Inside a square steel tube, a block with two rope sheaves is pulled back and forth over 340 mm. It needs a foot to run on. Measure from the sheaves' axis. The block's underside is 35.8 mm below it, 23 mm wide and 65 mm long, with the axis 35 mm from its rear end. The tube's bottom wall is 40 mm below; its surface is plain rolled steel, unmachined.

The sheaves are 70 mm over their flanges and reach 20.5 mm to each side. If a rope goes slack, the foot must keep it in its groove. A catch rack, 4.8 mm thick, runs along the block's centre line, in a 5.5 mm slot that is open below, with its lower edge level with the underside, so nothing may stand above that face.

The block has M3 threads, 9 mm deep, 10 and 40 mm from its rear end and 7 mm to opposite sides, the rear one to the right as seen from the rear. The ropes tilt it forward, which presses about 235 N on the foot's front end. No lubrication. 60 a year.

Acetal slides dry on bare or painted steel, and is milled from sheet without tooling. The foot is 50 × 42 mm and 3.95 mm thick, so it leaves 0.25 mm to the tube's wall for paint and roughness.

Its 42 mm width is there for the ropes. It reaches 0.5 mm past the sheaves' outer faces, and its top lies 0.8 mm under their flanges. A 3 mm rope cannot get through that gap.

The length covers the sheaves' lowest point, 35 mm from the rear, and carries on 15 mm beyond it, where the block presses down. The rack's slot leaves 17.5 mm of the block's width to press on the foot. Even if only the front 10 mm under the block bears, 235 N makes about 1.3 MPa, which is little for acetal.

Two countersunk M3 holes sit off the centre line, clear of the rack. They are cut so that the heads lie 0.5 mm below the running face, and touch the steel only once the foot has worn by that much. It must be changed before then.

CAD program (build123d, mm):

```python
"""Slider, drawn upside down: z = 0 is the face against the block's underside, and z rises to the running face.
x runs forward from the block's rear end; y changes sign when the foot is turned over into place."""

from build123d import *

CLEAR = {3: 3.4, 4: 4.5, 5: 5.5, 6: 6.6, 8: 9, 10: 11, 12: 13.5, 16: 17.5, 20: 22}  # ISO 273 medium
PLAY = 0.25  # under the foot, for the tube's paint and roughness
OUTER_SIDE = 90
OUTER_WALL = 5
OUTER_IN = OUTER_SIDE / 2 - OUTER_WALL
SHEAVE_D = 70
KEEPER_GAP = 0.8
BLOCK_UNDER = SHEAVE_D / 2 + KEEPER_GAP
SLIDER_L = 50
SLIDER_W = 42
SLIDER_T = OUTER_IN - PLAY - BLOCK_UNDER
SLIDER_SCREWS = [(10, -7), (40, 7)]
SLIDER_SINK = 0.5


def sink_d(d):
    return round(2.24 * d, 2)  # ISO 10642


with BuildPart() as slider:
    Box(SLIDER_L, SLIDER_W, SLIDER_T, align=(Align.MIN, Align.CENTER, Align.MIN))
    with Locations(*[(x, -y, SLIDER_T) for x, y in SLIDER_SCREWS]):
        CounterSinkHole(CLEAR[3] / 2, sink_d(3) / 2 + SLIDER_SINK, counter_sink_angle=90)

result = slider.part
```
